Needed: the right and rear walls of a small printer's case, hung under a desk, 60 a year. Coordinates in mm are from the paper's middle (x), the case's front (y) and its underside (z).

A welded-on partner, 1.5 mm mild steel, forms the front (y 0 to 1.5) and the left wall (x −91 to −89.5). The outside faces here are at x 118 and y 360. The desk's underside lies at z 136, and two pins hang from it at x 106, y 90 and 320, with 5 mm shoulders, 8.5 mm heads and 1.9 mm of room above the heads; the case slides back 8 mm on to them. Two M4 screws into the desk at x −13 and 80, y 375, then lock it. Four pins share about 50 N. The floor is held by M3 screws at z 11, y 39, 188 and 337. Two plugs enter from behind at x 40 and 63, low down, and up to 60 W of heat must escape.

The partner is 1.5 mm mild steel, so this half is too: DC01, laser cut, folded at the rear corner, welded on and powder coated with it. The right wall starts behind the front sheet and the rear wall ends inside the left one, so both seams are simple corner welds.

On the right, a 22 mm flange at the top has two keyholes: a 10 mm entry, 8 mm behind the pin's final place, leads into a 5.5 mm slot. The locking screws lie 15 mm behind the case, where a screwdriver reaches them from below with the printer closed. An ear 117 wide and 24 long folds back from the rear wall's top edge for them.

One window, 64 × 36 mm at x 54, passes both plugs. Above it, fourteen slots of 40 × 4 mm let out the warm air; they lie high in the wall, where it gathers. The walls stop at 133 mm and only flange and ear reach the desk.

CAD program (CadQuery, mm):

```python
"""Printer back. The right side and the back."""

import cadquery as cq

CLEARANCE = {2.5: 2.9, 3: 3.4, 4: 4.5, 5: 5.5, 6: 6.6, 8: 9, 10: 11, 16: 17.5}
HANGER_D = 5
HANGER_HOLE = 10
SKIN = 1.5  # thickness of the sheet
PRINTER_W, PRINTER_DEEP, PRINTER_HIGH = 209, 360, 136
PRINTER_LEFT = -297
PAPER_X = -206
CASE_X = (PRINTER_LEFT - PAPER_X, PRINTER_LEFT + PRINTER_W - PAPER_X)
CASE_FLANGE = 22
PRINTER_SLIDE, CASE_EAR_X, CASE_EAR = 8, (-25, 92), 24
SOCKET_WINDOW = (54, 25, 64, 36)  # in the back: x, z, wide, high


def fold(plane, start, corner, end, t):
    """Section of a folded sheet. The points follow its outer face, up to the corner and then sideways; the inside radius is t."""
    (x0, y0), (x1, y1), (x2, y2) = start, corner, end
    s = t if x2 > x1 else -t
    return (
        plane.moveTo(x0, y0)
        .lineTo(x1, y1 - 2 * t)
        .tangentArcPoint((x1 + 2 * s, y1), relative=False)
        .lineTo(x2, y2)
        .lineTo(x2, y2 - t)
        .lineTo(x1 + 2 * s, y1 - t)
        .tangentArcPoint((x1 + s, y1 - 2 * t), relative=False)
        .lineTo(x0 + s, y0)
        .close()
    )


def keyholes():
    places = [(right - 12, y) for y in (90, 320)]
    plane = cq.Workplane("XY", origin=(0, 0, PRINTER_HIGH))
    neck = CLEARANCE[HANGER_D]
    slots = (
        plane.pushPoints([(x, y + PRINTER_SLIDE / 2) for x, y in places])
        .slot2D(PRINTER_SLIDE + 2 + neck, neck, 90)
        .extrude(-SKIN)
    )
    heads = (
        plane.pushPoints([(x, y + PRINTER_SLIDE) for x, y in places])
        .circle(HANGER_HOLE / 2)
        .extrude(-SKIN)
    )
    return slots.union(heads)


left, right = CASE_X
top = PRINTER_HIGH - 2 * SKIN

back = fold(
    cq.Workplane("XY"),
    (right, SKIN), (right, PRINTER_DEEP), (left + SKIN, PRINTER_DEEP), SKIN,
).extrude(top)

flange = fold(
    cq.Workplane("XZ", origin=(0, PRINTER_DEEP - 4, 0)),
    (right, top - 1), (right, PRINTER_HIGH), (right - CASE_FLANGE, PRINTER_HIGH), SKIN,
).extrude(PRINTER_DEEP - 8)

ear = fold(
    cq.Workplane("YZ", origin=(CASE_EAR_X[0], 0, 0)),
    (PRINTER_DEEP - SKIN, top - 1), (PRINTER_DEEP - SKIN, PRINTER_HIGH), (PRINTER_DEEP + CASE_EAR, PRINTER_HIGH), SKIN,
).extrude(CASE_EAR_X[1] - CASE_EAR_X[0])

rear = cq.Workplane("XZ", origin=(0, PRINTER_DEEP, 0))
window = (
    rear.center(*SOCKET_WINDOW[:2])
    .rect(*SOCKET_WINDOW[2:])
    .extrude(SKIN)
    .edges("|Y")
    .fillet(3)
)
# air slots
air_slots = (
    rear.center(SOCKET_WINDOW[0] - 35, SOCKET_WINDOW[1] + 70)
    .rarray(10, 1, 14, 1)
    .slot2D(40, 4, 90)
    .extrude(SKIN)
)

floor_holes = (
    cq.Workplane("YZ", origin=(right, 0, 0))
    .pushPoints([(y, 11) for y in (39, 188, 337)])
    .circle(CLEARANCE[3] / 2)
    .extrude(-5)
)
ear_holes = (
    cq.Workplane("XY", origin=(0, 0, PRINTER_HIGH - SKIN))
    .pushPoints([(x, PRINTER_DEEP + 15) for x in (CASE_EAR_X[0] + 12, CASE_EAR_X[1] - 12)])
    .circle(CLEARANCE[4] / 2)
    .extrude(8)
)

result = (
    back.union(flange)
    .cut(window)
    .cut(air_slots)
    .union(ear)
    .cut(floor_holes)
    .cut(ear_holes)
    .cut(keyholes())
)
```
